One of the two uprights of a fixed ladder to an equipment deck. Heights are above the floor.

- Deck surface: 3,871 mm. The upright must go on for at least 1,100 mm above it as a handhold.
- Lower end: between 350 and 430 mm, so that the floor stays free for cleaning.
- Fixing: the deck's edge beam, from 3,636 to 3,865 mm, and a guardrail post above it, both in one vertical plane. The upright nearer a column is also tied to it at 600 and 2,030 mm.
- Rungs: eleven, 31.75 mm diameter, from 455 to 3,855 mm at 340 mm pitch, 560 mm long between the uprights.
- Safety hoops of 38.1 mm flat bar meet its outer side, the highest centred at 4,990 mm.
- Climber: 1,500 N, leaning out 300 mm.
- 40 a year.

The ladder hangs from the deck's edge, so a climber's weight pulls on the upright and does not make it buckle. Leaning out 300 mm adds 1,500 × 0.3 = 450 N m. Even if one upright took all of it, a 50.8 mm square tube with 2.3 mm wall (6,600 mm³) would see about 68 MPa.

Square tube gives flat faces everywhere: inside for the rungs, behind for beam and post, outside for the hoops. Its 50.8 mm width takes a 31.75 mm rung with room for the weld all round.

The piece is sawn to 4,631 mm. It starts at 400 mm, just under the lowest rung, and ends at 5,031 mm. That is 1,160 mm above the deck and 22 mm above the top hoop's edge. It is S235 without holes, welded and then painted.

The part in build123d (millimetres):

```python
"""Ladder stile."""

import functools
import math
from collections import namedtuple
from build123d import *

STEEL = "mild steel S235"
YELLOW = "#eecb2f paint"
PLATE = 6.35
Section = namedtuple("Section", "kind w h wall")
LIGHT_TUBE = Section("box", 50.8, 50.8, 2.3)
PITCH = {3: 0.5, 4: 0.7, 5: 0.8, 6: 1, 8: 1.25, 10: 1.5, 12: 1.75, 16: 2, 20: 2.5}
LEAD_IN = 0.5
DECK_FRAME_Z = 3865
DECK_Z = DECK_FRAME_Z + PLATE
RAIL_HEIGHT = 1160
LADDER_FOOT = 400
PIECES = {}


def register(build, **entry):
    """Lists a piece under its function's name, and builds it only once."""
    piece = functools.cache(build)
    words = build.__name__.removeprefix("make_").replace("_", " ")
    piece.title = words[0].upper() + words[1:]
    PIECES[piece.title] = entry
    return piece


def made(material, finish=None, **more):
    return lambda build: register(build, folder=build.__name__.removeprefix("make_"), material=material, finish=finish or material, **more)


X, Y, Z = Vector(1, 0, 0), Vector(0, 1, 0), Vector(0, 0, 1)


def face_at(origin, normal, across=None):
    return Plane(origin, x_dir=across or (Y if abs(normal.X) > 0.9 else X), z_dir=normal)


def turned(profile):
    """A solid of revolution about z from (radius, z) corners."""
    with BuildPart() as part:
        with BuildSketch(Plane.XZ):
            Polygon(*profile, align=None)
        revolve(axis=Axis.Z)
    return part.part


Facing = namedtuple("Facing", "d at z length hole stock", defaults=((0, 0), 0, 0, 0, 9))
Bore = namedtuple("Bore", "d depth at z cored length", defaults=((0, 0), 0, 0, 0))  # with a length, a slot along x
Coned = namedtuple("Coned", "d depth points z", defaults=(0,))  # 60 degrees, its tip at the depth
Tapped = namedtuple("Tapped", "d depth points z through pitch", defaults=(0, False, None))
POINT = 0.3  # height of a 118 degree drill point, in diameters


def tap_drill(hole):
    """Diameter and depth of the hole under a thread."""
    pitch = hole.pitch or PITCH[hole.d]
    return round(hole.d - pitch + 0.01, 1), hole.depth + 2.5 * pitch


def cutter(feature):
    """What one feature removes, about its own origin."""
    r = feature.d / 2
    if isinstance(feature, Facing):
        with BuildPart() as part:
            with BuildSketch():
                SlotCenterToCenter(feature.length, feature.d) if feature.length else Circle(r)
            extrude(amount=feature.stock)
        return part.part
    depth = feature.depth
    if isinstance(feature, Bore):
        if not feature.length:
            return turned([(0, 0), (r + LEAD_IN, 0), (r, -LEAD_IN), (r, -depth), (0, -depth)])
        with BuildPart() as part:
            for width, deep, taper in ((feature.d, depth, 0), (feature.d + 2 * LEAD_IN, LEAD_IN, 45)):
                with BuildSketch(face_at((0, 0, 0), -Z)):
                    SlotCenterToCenter(feature.length, width)
                extrude(amount=deep, taper=taper)
        return part.part
    if isinstance(feature, Coned):
        return turned([(0, 0), (r, 0), (r, r * math.sqrt(3) - depth), (0, -depth)])
    if isinstance(feature, Tapped) and not feature.through:
        core, drilled = tap_drill(feature)
        return turned([(0, 0), (r, 0), (r, -depth), (core / 2, -depth), (core / 2, -drilled), (0, -drilled - POINT * core)])
    return turned([(0, 0), (r, 0), (r, -depth), (0, -depth - POINT * feature.d * (not getattr(feature, "flat", False)))])


def machine(*sides):
    """Cuts the features of each side from the part being built."""
    for plane, features in sides:
        for feature in features:
            tool = cutter(feature)
            points = getattr(feature, "points", None) or [feature.at]
            add([plane.location * Pos(x, y, feature.z) * tool for x, y in points], mode=Mode.SUBTRACT)


def sawn(stock, length, start=(0, 0), end=(0, 0), sides=()):
    """A length of stock along z about its middle; start and end are (mitre, bevel) in degrees."""
    kind, w, h, wall = stock
    slanted = any(start + end)
    with BuildPart() as part:
        with BuildSketch():
            if kind == "box":
                RectangleRounded(w, h, 2 * wall)
                RectangleRounded(w - 2 * wall, h - 2 * wall, wall, mode=Mode.SUBTRACT)
            elif kind == "tube":
                Circle(w / 2)
                Circle(w / 2 - wall, mode=Mode.SUBTRACT)
            elif kind == "channel":
                Rectangle(w, h, align=(Align.CENTER, Align.MIN))
                with Locations((0, wall)):
                    Rectangle(w - 2 * wall, h, align=(Align.CENTER, Align.MIN), mode=Mode.SUBTRACT)
            elif kind == "angle":
                Polygon((0, 0), (w, 0), (w, wall), (wall, wall), (wall, h), (0, h), align=None)
            else:
                Rectangle(w, h)
        extrude(amount=length / 2 + slanted * 2 * max(w, h), both=True)
        if slanted:
            for way, (mitre, bevel) in ((-1, start), (1, end)):
                normal = Vector(-math.tan(math.radians(mitre)), -math.tan(math.radians(bevel)), 1) * way
                split(bisect_by=Plane((0, 0, way * length / 2), z_dir=normal), keep=Keep.BOTTOM)
        machine(*sides)
    return part.part


STILE_LENGTH = DECK_Z + RAIL_HEIGHT - LADDER_FOOT


@made(STEEL, YELLOW)
def make_ladder_stile():
    return sawn(LIGHT_TUBE, STILE_LENGTH)


result = make_ladder_stile()
```
